Two of these parts hold each lamp of an underwater crawler, a tube 90 mm in diameter weighing up to 3 kg, on a flat deck. The tube's axis runs parallel to the deck, 51 mm above it. Two M5 screws come up through the deck, 30 mm to either side of the axis. When the crawler is lowered nose down, the lamp's 30 N pulls along the tube, which must not slip, yet the tube has to turn and slide for adjustment during assembly. Another housing, 100 mm in diameter, runs parallel with its axis 38 mm inboard and 102 mm higher, and the crawler's midplane is 82 mm inboard. Tools reach the lamp only from above. At two lamps per crawler, 48 are needed a year.

A slit ring on a foot grips the tube all round and frees it with one screw. I mill it from 6061-T6 plate 32 mm thick, where the whole outline is a single profile.

The ring's wall is 5 mm, so its outside is 100 mm and it stays about 9 mm clear of the housing above. The foot reaches 36 mm to each side and has a blind M5 thread over each deck screw.

The pinch lugs stand at axis height, pointing inboard, and end 65 mm from the axis, short of the midplane. Their M5 screw goes in from above, through the upper lug into a thread in the lower one, across a 2 mm slit.

At a modest 2 kN of screw load the two halves press with about 4 kN together. With friction of 0.15 that holds 600 N, against the lamp's 30 N.

CAD program (CadQuery, mm):

```python
"""Lamp clamp. The origin lies on the tube's axis: x points inboard, y up from the deck, z along the tube. DECK_TOP and LAMP_Z are heights over the floor that the crawler stands on."""

import math
import cadquery as cq

PITCH = {3: 0.5, 4: 0.7, 5: 0.8, 6: 1, 8: 1.25, 10: 1.5}  # ISO metric coarse threads
CLEAR = {3: 3.4, 4: 4.5, 5: 5.5, 6: 6.6, 8: 9, 10: 11}  # ISO 273 clearance holes
DECK_TOP = 128
LAMP_D = 90
LAMP_Z = 179
LUG_L, LUG_HALF, LUG_SCREW, SLIT = 15, 11, 9.5, 2  # pinch lugs
LAMP_CLAMP_D = 100
LAMP_CLAMP_W = 32
LAMP_FOOT = 30


def tapped(body, plane, points, m, depth):
    """Blind threads, drilled three pitches deeper than they are tapped."""
    body = body.copyWorkplane(plane).pushPoints(points).hole(m, depth)
    return body.copyWorkplane(plane).pushPoints(points).hole(round(m - PITCH[m], 1), depth + 3 * PITCH[m])


def pinch_clamp(bore, d, width, foot, blend):
    """A slit ring on a foot, with pinch lugs toward +x."""
    r = d / 2
    ring = (
        cq.Workplane("XY")
        .circle(r)
        .extrude(width)
        .union(cq.Workplane("XY").polyline(foot).close().extrude(width))
        .union(cq.Workplane("XY").box(r + LUG_L, 2 * LUG_HALF, width, centered=(False, True, False)))
    )
    ring = (
        ring.edges("|Z")
        .filter(lambda e: abs(math.hypot(e.Center().x, e.Center().y) - r) < 1e-3)
        .fillet(blend)
    )
    ring = ring.faces(">X").edges("|Z").fillet(1)
    ring = ring.cut(cq.Workplane("XY").circle(bore / 2).extrude(width))
    ring = ring.cut(cq.Workplane("XY").box(r + LUG_L, SLIT, width, centered=(False, True, False)))

    lug_top = cq.Workplane("ZX", origin=(0, LUG_HALF, 0))
    screw = [(width / 2, r + LUG_SCREW)]
    ring = ring.copyWorkplane(lug_top).pushPoints(screw).hole(5, 2 * LUG_HALF)  # tapped M5 under the slit
    return ring.copyWorkplane(lug_top).pushPoints(screw).hole(CLEAR[5], LUG_HALF)


low, half = DECK_TOP - LAMP_Z, LAMP_FOOT + 6
clamp = pinch_clamp(LAMP_D, LAMP_CLAMP_D, LAMP_CLAMP_W, [(-half, low), (half, low), (half, -20), (-half, -20)], 8.5)
underside = cq.Workplane("XZ", origin=(0, low, 0))
clamp = tapped(clamp, underside, [(side * LAMP_FOOT, LAMP_CLAMP_W / 2) for side in (-1, 1)], 5, 11.5)

result = clamp
```
